At a robot's elbow, eight M8 × 40 screws clamp an aluminium arm to a reducer. Their heads would sink into the casting, so something must spread the load.

Datum: centre of the screw circle, on the casting's face under the screw heads.
- Screws: evenly spaced on 62 mm, heads 13 mm across, class 12.9, about 29 kN each.
- Casting: floor 18 mm thick, yield 165 MPa, 9 mm screw holes. The screws' seat is a machined boss 76 mm across, 42 mm deep behind an opening of 84 mm diameter.
- Reducer threads behind the floor: 20 mm deep.
- A grease nipple stands in the centre; keep a 30 mm circle free for the grease gun.
- The joint carries 610 N m in both directions and must not loosen.
- Greasy, closed space.
- Quantity: 400 a year.

A bare head bears on π/4 × (13² − 9²) = 69 mm². At 29 kN that is 420 MPa, far over the casting's yield.

One ring under all eight heads is simpler to fit than eight washers and offers more area. With 79 mm outside, 45 mm inside and eight 9 mm holes it bears on 305 mm² of the 76 mm seat per screw, so the average pressure falls to 95 MPa. The outside passes the opening with 2.5 mm all round; its last 1.5 mm stands over the seat's edge and carries nothing. The inside puts the screw circle in the middle of the 17 mm wide band, and keeps the nipple clear.

I make it 5 mm thick in C45, so that it spreads the load instead of dishing under the heads. The 40 mm screws then enter the reducer by 40 − 18 − 5 = 17 mm, and don't bottom.

The ring is flat, so it is laser-cut. Tumbling takes off the burrs that would dig into the aluminium, and it is blackened.

The model, in build123d:

```python
"""J3 pressure ring."""

import math
from collections import namedtuple
from build123d import *

DRILL_POINT = 140
Holes = namedtuple("Holes", "spots way d depth tap head sink pitch reamed point", defaults=(0, 0, 0, 0, 0, 0, False, DRILL_POINT))
CLEARANCE = {3: 3.4, 4: 4.5, 5: 5.5, 6: 6.6, 8: 9, 10: 11, 16: 18}
X, Y, Z = Vector(1, 0, 0), Vector(0, 1, 0), Vector(0, 0, 1)


def frame(origin, z_dir, x_dir, turn=0):
    """A unit's place in its link, turned about its own axis."""
    return Plane(Plane(origin, x_dir=x_dir, z_dir=z_dir).location * Rot(0, 0, turn))


def polar(radius, angle):
    return radius * math.cos(math.radians(angle)), radius * math.sin(math.radians(angle))


def ring(plane, z, pcd, count, start=0, keep=None):
    """Evenly spaced places on a bolt circle; keep names those that are used."""
    return [plane.from_local_coords((*polar(pcd / 2, start + 360 * k / count), z)) for k in keep or range(count)]


ARM_LENGTH = 590
Cycloid = namedtuple("Cycloid", "od body flange_from flange_to length pcd screws screw carrier out_pcd out_screws out_screw shaft grams")
J3_CYCLOID = Cycloid(145, 114, 18, 34, 60, 130, 12, 6, 94, 62, 8, 8, 35, 4400)
J3_FACE = -58
ArmHub = namedtuple("ArmHub", "z unit face seat cap boss opening cap_pcd")  # x of the carrier's face, the screws' seat and the cap
J3_HUB = ArmHub(ARM_LENGTH, J3_CYCLOID, J3_FACE, -76, -118, 114, 86, 100)
PRESSURE_RING = 5


def hub_frame(hub):
    return frame((hub.face, 0, hub.z), X, Y)


def hub_holes(hub):
    return Holes(ring(hub_frame(hub), hub.seat - hub.face, hub.unit.out_pcd, hub.unit.out_screws), -X, CLEARANCE[hub.unit.out_screw], hub.face - hub.seat)


SLOT = 4


def outline(points, radius=0):
    """A plate's outline; a corner (x, y, r) has its own radius."""
    face = Face(Wire.make_polygon([Vector(*p[:2]) for p in points]))
    for x, y, *own in points:
        if r := own[0] if own else radius:
            face = face.fillet_2d(r, [face.vertices().sort_by_distance((x, y, 0))[0]])
    return face


Plate = namedtuple("Plate", "thick outline holes slots taps windows", defaults=((), (), ()))


def in_plane(plane, spots, size):
    return [(round(p.X, 3), round(p.Y, 3), size) for p in map(plane.to_local_coords, spots)]


def pressure_ring(hub):
    """It spreads the carrier screws' load over the casting."""
    od = hub.opening - 7
    return Plate(PRESSURE_RING, od, [(0, 0, 2 * hub.unit.out_pcd - od), *in_plane(hub_frame(hub), hub_holes(hub).spots, CLEARANCE[hub.unit.out_screw])])


def cut_plate(plate):
    with BuildSketch() as blank:
        add(outline(plate.outline)) if isinstance(plate.outline, list) else Circle(plate.outline / 2)
        for x, y, d in [*plate.holes, *plate.taps]:
            with Locations((x, y)):
                Circle(d / 2, mode=Mode.SUBTRACT)
        for x, y, width in plate.slots:
            with Locations((x, y)):
                SlotCenterToCenter(SLOT, width, mode=Mode.SUBTRACT)
        for x, y, *size in plate.windows:
            with Locations((x, y)):
                RectangleRounded(*size, 2, mode=Mode.SUBTRACT)
    extrude(blank.sketch, amount=plate.thick, dir=Z)


with BuildPart() as plate:
    cut_plate(pressure_ring(J3_HUB))

result = plate.part
```
